We hang a touch-panel computer from a vertical pole and need the arm between them.

Datum: the pole's axis, with the screen forward.
- Pole: steel tube, 35 mm, powder-coated. The arm must hold at any height without drilling it.
- Screen plate: flat against the arm's front face, 187 mm forward and 41 mm to the right; two M6 screws 26 mm apart, side by side.
- Power supply, about 1 kg, on a plate against a flat face 30 mm behind the axis; two M4 screws 8 and 25 mm to the right. The plate has a hole 26 mm to the left, through which a key can reach the arm.

Screen and plate weigh 5 kg, with their centre of mass about 220 mm forward. The screen should feel solid when touched. Black, indoor. We build five a year.

Five a year points to one piece milled from 30 mm 6061-T6 plate, its whole outline cut from above, then anodised black. A welded arm would need a jig and would still have to be machined.

At the pole it is a 66 x 60 mm collar with a 35.3 mm bore, which leaves room for the tube's coating. A 2 mm slit on the left and one M6 screw, entered from the rear, close it at any height. The 5 kg give 11 N m; over the collar's 30 mm height that is about 360 N at its edges.

The neck is 24 mm wide and 30 mm high. Stress at its root is only some 3 MPa (50 N x 190 mm / 3600 mm³), so the section serves stiffness under a touching finger. Its ends are blended with 7 mm radii.

A pad 44 mm wide and 22 mm deep gives the screen plate a broad seat, with M6 threads 12 mm deep.

The model, in FreeCAD:

```python
"""Screen arm. Origin on the pole's axis; a screw draws the slit collar shut."""

import FreeCAD as App
import Part
from FreeCAD import Vector

PITCH = {3: 0.5, 4: 0.7, 5: 0.8, 6: 1.0, 8: 1.25, 10: 1.5}
CLEAR = {3: 3.4, 4: 4.5, 5: 5.5, 6: 6.6, 8: 9.0}
SCREEN_AT = (0, 477, 688)
SCREEN_T = 45
POLE_AT = (-41, 715)
POLE_D = 35
VESA_T = 6.35
BOOM_H, BOOM_W, BOOM_PAD, BOOM_COLLAR, BOOM_R, BOOM_SLIT = 30, 24, (44, 22), (66, 60), 7, 2
BOOM_FRONT_SCREWS, BOOM_CLAMP_X, BOOM_REAR_SCREWS = 26, -26, (8, 25)
BOOM_BORE = POLE_D + 0.3  # room for the tube's tolerance and its powder coat
BOOM_END = (SCREEN_AT[0] - POLE_AT[0], SCREEN_AT[1] + SCREEN_T + VESA_T - POLE_AT[1])
Y = Vector(0, 1, 0)
Z = Vector(0, 0, 1)
BOTH = (-1, 1)


def bore(shape, places, way, d, depth):
    """Holes in a face whose normal is way: they go in against it."""
    for place in places:
        shape = shape.cut(Part.makeCylinder(d / 2, depth, place, way * -1))
    return shape


def tapped(shape, places, way, m, depth):
    """A blind thread, with three pitches of core hole beyond it."""
    shape = bore(shape, places, way, m, depth)
    return bore(shape, places, way, round(m - PITCH[m], 1), depth + 3 * PITCH[m])


def corners(shape, *spots):
    """The upright edges of a shape that stand on the spots."""
    return [e for e in shape.Edges
            if any((e.CenterOfMass - Vector(*spot, 0)).Length < 0.01 for spot in spots)]


x, y = BOOM_END
pad, front, rear = y + BOOM_PAD[1], -BOOM_COLLAR[1] / 2, BOOM_COLLAR[1] / 2
bottom = -BOOM_H / 2

plate = Part.makeBox(*BOOM_PAD, BOOM_H, Vector(x - BOOM_PAD[0] / 2, y, bottom))
collar = Part.makeBox(*BOOM_COLLAR, BOOM_H, Vector(-BOOM_COLLAR[0] / 2, front, bottom))
collar = collar.makeFillet(1.5, [e for e in collar.Edges if e.BoundBox.ZLength > BOOM_H / 2])
necks = [(x - BOOM_W / 2, pad), (x + BOOM_W / 2, pad), (BOOM_W / 2, front), (-BOOM_W / 2, front)]
outline = Part.makePolygon([Vector(*p, bottom) for p in necks + necks[:1]])
neck = Part.Face(outline).extrude(Z * BOOM_H)

arm = plate.fuse(neck).fuse(collar).removeSplitter()
arm = arm.makeFillet(BOOM_R, corners(arm, *necks))

# the cylinder's seam is turned into the slit
pole = Part.makeCylinder(BOOM_BORE / 2, BOOM_H, Vector(0, 0, bottom)).rotated(Vector(0, 0, 0), Z, 180)
arm = arm.cut(pole)
arm = arm.cut(Part.makeBox(BOOM_COLLAR[0], BOOM_SLIT, BOOM_H, Vector(-BOOM_COLLAR[0], -BOOM_SLIT / 2, bottom)))

arm = tapped(arm, [Vector(x + s * BOOM_FRONT_SCREWS / 2, y, 0) for s in BOTH], Y * -1, 6, 12)
arm = tapped(arm, [Vector(across, rear, 0) for across in BOOM_REAR_SCREWS], Y, 4, 9)
arm = bore(arm, [Vector(BOOM_CLAMP_X, rear, 0)], Y, CLEAR[6], rear)
arm = tapped(arm, [Vector(BOOM_CLAMP_X, -BOOM_SLIT / 2, 0)], Y, 6, 17)

result = arm
Part.show(result)
```
